The computer of a laboratory instrument should come out through the back without opening the case. Design its carrier. Datum: the rear panel's outer face, and the centre and lower edge of its opening; right is as seen from the front.
- Opening: 146 x 29 mm. M4 threads in the panel 66 mm each side of centre, 37 mm up.
- Board: 140 x 96 mm, 0.2 kg, centred 52 mm inside, underside 9 mm up; holes 126 x 76 mm apart.
- Sockets, with lower edges 11.4 mm up and faces 1.5 mm outside the panel: audio 6.2 x 6.2 at 62 left; network 15.2 x 13.2 at 46 left; two USB 14.2 x 15.2 at 14 left and 5 right; VGA 30.2 x 12.2 at 34 right.
- Another cover starts 50 mm up.
- Users push plugs in from behind.
- 1,000 a year, in a dry part of the case.

An L of 2 mm 5052-H32 does both jobs: its shelf carries the board and its upright closes most of the opening. One bend and a laser-cut blank need no dedicated tools.

The shelf is 142 mm wide, so it slides through the 146 mm opening with 2 mm on each side, and 104 mm deep to hold the whole board. It hangs from the bend alone. The computer's 2 N and the shelf's own 0.8 N, both centred 53 mm from the upright, give 148 N mm. Between the sockets' windows, 72 mm of the upright remain: 148 over 72 x 2²/6 = 48 mm³ is about 3 N/mm².

The upright is 156 mm wide and laps the panel by 5 mm on each side. It lies on the panel's outer face, so a plug being pushed in presses it against the panel and doesn't load the two M4 screws.

Each socket has its own window, 0.4 mm larger all round. Four pressed standoffs lift the board clear of the metal. The blank is tumbled for safe edges and powder-coated.

The model, in OpenSCAD:

```openscad
// Computer tray, in the whole instrument's coordinates: x to the right, y to the rear, z up.
// The brief's datum (panel's outer face, opening's centre and lower edge) is at x = 3, y = 430, z = 444.

$fn = 96;

T = 2;
BEND_R = 2;
B = T + BEND_R;
CLEAR = 4.5;   // M4
CLINCH = 4.2;  // M3
BACK = 430;
IO_X = 3;
IO_Z = 445;
COMPUTER = [IO_X, BACK - 52];
IO_SCREWS = [for (x = [-66, 66]) [IO_X + x, IO_Z + 36]];
COMPUTER_HOLES = [for (x = [-1, 1], y = [-1, 1]) [x * 126 / 2, y * 76 / 2]];
IO_SOCKETS = [[-62, 7, 7], [-46, 16, 14], [-14, 15, 16], [5, 15, 16], [34, 31, 13]];  // audio, RJ45, USB-A, USB-A, VGA: x, width, height
eps = 0.01;

function arc(r, from, to, steps = 24) =
    [for (i = [0 : steps]) let (a = from + (to - from) * i / steps) r * [cos(a), sin(a)]];

// Upright sheet with rounded top corners.
module back_plate(width, z0, z1, r) {
    translate([IO_X, BACK + T, 0])
        rotate([90, 0, 0])
            linear_extrude(T)
                hull() {
                    translate([-width / 2, z0])
                        square([width, 1]);
                    for (x = [-1, 1])
                        translate([x * (width / 2 - r), z1 - r])
                            circle(r);
                }
}

// Bends a flange forward from the foot of the back plate; its upper end laps into the plate.
module flange(width, height) {
    translate([IO_X - width / 2, BACK - BEND_R, IO_Z + B])
        rotate([90, 0, 90])
            linear_extrude(width)
                polygon(concat(
                    [[B - height, -B]],
                    arc(B, -90, 0),
                    [[B, T], [BEND_R, T]],
                    arc(BEND_R, 0, -90),
                    [[B - height, -BEND_R]]
                ));
}

difference() {
    union() {
        back_plate(156, IO_Z + B, IO_Z + 44, 3);
        flange(142, 104);
    }

    for (s = IO_SOCKETS)
        translate([IO_X + s[0] - s[1] / 2, BACK - eps, IO_Z + 10])
            cube([s[1], T + 2 * eps, s[2]]);

    for (p = IO_SCREWS)
        translate([p[0], BACK + T + eps, p[1]])
            rotate([90, 0, 0])
                cylinder(d = CLEAR, h = T + 2 * eps);

    for (p = COMPUTER_HOLES)
        translate([COMPUTER[0] + p[0], COMPUTER[1] + p[1], IO_Z - eps])
            cylinder(d = CLINCH, h = T + 2 * eps);
}
```
